Hoses loop inside a box on top of a robot's forearm. The floor of that box exists; please design what covers it.

Use the centre of the floor's underside as zero, x toward the tool. The floor is 774 × 354 mm and 8 mm thick. Four pillars with M8 threads stand at (±366, ±156), their tops 98 mm up. At the front end, 52 mm up, a 52 mm outlet tube, pushed in from the front once the cover is on, passes out at y = -112 with a hose through it, and a plastic guide ring snaps into a 54 mm hole at y = 136; it grips an edge up to 2.3 mm thick.

Fitters lift the cover off by hand to reach the hoses. It sees splashes, dust and the odd knock, but nothing inside is electrical. Expect 150 a year.

A drawn cover would need a press tool that 150 a year can't pay for, so this is one DC01 blank, laser-cut and folded up on four sides. The sheet is 2 mm, which the guide ring can grip and which keeps the hood near 8 kg, light enough to lift by hand.

It measures 780 × 360 × 100 mm outside. That leaves 1 mm round the floor plate, and the sides reach down to its underside, so splashes run off outside. The roof rests on the four pillars, with 9 mm holes for their M8 screws.

Both front openings are 54 mm. Before the hood lifts off, the hose is uncoupled at its far end and the outlet tube drawn out forward. The long sides cover the short ones' edges, with 0.2 mm seams and a 4 mm square bend relief at each roof corner left open, since a few drops do no harm here. Rims are broken for the fitters' hands, and the hood is powder coated. The lower rim is broken by 0.3 mm on its inner edges as well as its outer ones, before coating: fingers hook under the inner ones, which a break on the outside alone would leave sharp.

CAD program (FreeCAD, mm):

```python
"""Hose box hood, drawn upside down: z = 0 is the roof's outer face, 100 above the floor's underside; z runs down, and y runs against the brief's."""

import FreeCAD as App
import Part
from FreeCAD import Vector


def corners(x, y):
    return (x, y), (-x, y), (-x, -y), (x, -y)


SEAM = 0.2  # between the sides of a folded box
SHEET_BREAK = 0.3

length, width, height, t = 780, 360, 100, 2  # outside sizes and sheet
PILLARS = corners(366, 156)
HOSE_Y, SPARE_Y, HOSE_Z = -112, 136, 52  # in the hose box


def block(x, y, z0, z1, radius=0):
    """A box centred on the z axis, its two lower edges along y rounded."""
    box = Part.makeBox(x, y, z1 - z0, Vector(-x / 2, -y / 2, z0))
    if radius:
        lower = [e for e in box.Edges
                 if abs(e.CenterOfMass.z - z0) < 0.01 and abs(e.CenterOfMass.y) < 0.01]
        box = box.makeFillet(radius, lower)
    return box


def folded(span, depth):
    """A strip along x with both ends bent up at right angles, as far as the top of the corner notches."""
    return block(span, depth, 0, 3 * t, 2 * t).cut(block(span - 2 * t, depth, t, 3 * t, t))


x, y = (length - t) / 2, (width - t) / 2

across = folded(length, width - 4 * t)
along = folded(width, length - 4 * t).rotated(Vector(0, 0, 0), Vector(0, 0, 1), 90)
side = block(length, t, 3 * t, height)
end = block(t, width - 2 * (t + SEAM), 3 * t, height)
part = across.multiFuse([
    along,
    side.translated(Vector(0, -y, 0)),
    side.translated(Vector(0, y, 0)),
    end.translated(Vector(-x, 0, 0)),
    end.translated(Vector(x, 0, 0)),
]).removeSplitter()

# The outer edges of the rim and of open corners are broken, the rim's inner ones, which fingers hook under, and the rims of large openings
edges = []
for e in part.Edges:
    c = e.CenterOfMass
    on_rim = c.z > height - 0.01
    on_corner = c.z > 3 * t + 0.01 and abs(c.y) > width / 2 - 0.01
    if e.Length > 3 * t and (on_rim or on_corner):
        edges.append(e)
part = part.makeChamfer(SHEET_BREAK, edges)

openings = [Part.makeCylinder(54 / 2, 3 * t, Vector(length / 2 - 2 * t, -hose_y, height - HOSE_Z), Vector(1, 0, 0))
            for hose_y in (HOSE_Y, SPARE_Y)]
openings += [Part.makeCylinder(9 / 2, 3 * t, Vector(px, py, -t)) for px, py in PILLARS]
part = part.cut(openings)

rims = [e for e in part.Edges if isinstance(e.Curve, Part.Circle) and e.Length > 30 * t]
result = part.makeChamfer(SHEET_BREAK, rims)
Part.show(result)
```
